- A hinged arm swings on a wall bracket. This piece braces the bracket's upright web against its wall plate, and ends the swing at 45° to each side.
- Datum: the upright hinge axis, and the wall plate's top edge for heights.
- Wall plate: front face 73 mm from the axis, 140 mm wide.
- Web: 5 mm thick, on the centre plane; its top edge starts at the wall plate, 5.5 mm below that plate's top edge, and rises at 24° towards the hinge.
- Arm: carries a soft block on each face. The blocks' faces lie 10.5 mm from the arm's middle plane, from 12 to 32 mm out from the axis, at heights from 19 mm up to 39 mm at the inner edge and 46 mm at the outer.
- Hinge bolt: its head, 14.3 mm across flats, tops out at 24 mm on the axis, and a socket must reach it from above.
- Load: 1.7 kN on either block.
- Outdoors, road salt. Yearly need: 3,000.

One flat plate does both jobs if it follows the web's 24° slope and reaches past the hinge. I cut it from 5 mm S355 by laser and weld it to web and wall plate.

It is 116 mm wide at the wall, which leaves 12 mm of wall plate on each side, and tapers towards the hinge. There it ends in two horns. Each horn's lower edge is cut so that in plan it lies at 45°, 10.5 mm off a line through the axis. It therefore meets the block's face along a line of about 16 mm, and not with a corner.

Between the horns a notch of 17 mm radius lets a socket down over the bolt's head. Without it the sloping plate would cover half the head. Two windows with 3 mm corners take out about 60 g and leave a 22 mm strip over the web.

CAD program (FreeCAD, mm):

```python
"""Gusset, lying flat.

The origin is the middle of its wall end, on the underside; the hinge lies towards -x.
In place, the wall end's upper edge (z = 5) meets the wall plate's top edge.
"""

import FreeCAD as App
import Part
from FreeCAD import Vector
from math import cos, radians, sin, tan

PLATE_T, SWING = 5, 45
WALL_X = 73
LEAF_X = 12
GUSSET_SLOPE, GUSSET_W, HORN_REACH, NOTCH_R = 24, 116, 29, 17
GUSSET_WINDOW = [(-14, 11), (-14, 36), (-62, 18), (-62, 11)]
BLOCK_T = 8


def flat(x):
    return (x - WALL_X) / cos(radians(GUSSET_SLOPE)) + PLATE_T * tan(radians(GUSSET_SLOPE))  # along the underside


def prism(points, thickness):
    outline = Part.makePolygon([Vector(x, y, 0) for x, y in points + points[:1]])
    return Part.Face(outline).extrude(Vector(0, 0, thickness))


def gusset(thickness):
    """Its two horns meet the stop blocks, and end the swing."""
    swing, side = radians(SWING), PLATE_T / 2 + BLOCK_T
    horn = [
        (flat(side * sin(swing) - reach * cos(swing)), side * cos(swing) + reach * sin(swing))
        for reach in (HORN_REACH, LEAF_X)
    ]
    window = prism(GUSSET_WINDOW, thickness)
    window = window.makeFillet(3, [e for e in window.Edges if e.BoundBox.ZLength > thickness / 2])
    center = Vector(flat(0), 0, 0)
    notch = Part.makeCylinder(NOTCH_R, thickness, center)
    notch.rotate(center, Vector(0, 0, 1), 180)  # seam on the open side
    half = prism([(0, 0), (0, GUSSET_W / 2), *horn, (flat(0), 0)], thickness).cut(window)
    plate = half.fuse(half.mirror(Vector(0, 0, 0), Vector(0, 1, 0))).removeSplitter()
    return plate.cut(notch).removeSplitter()  # lets a socket down to the hinge bolt


result = gusset(PLATE_T)
Part.show(result)
```
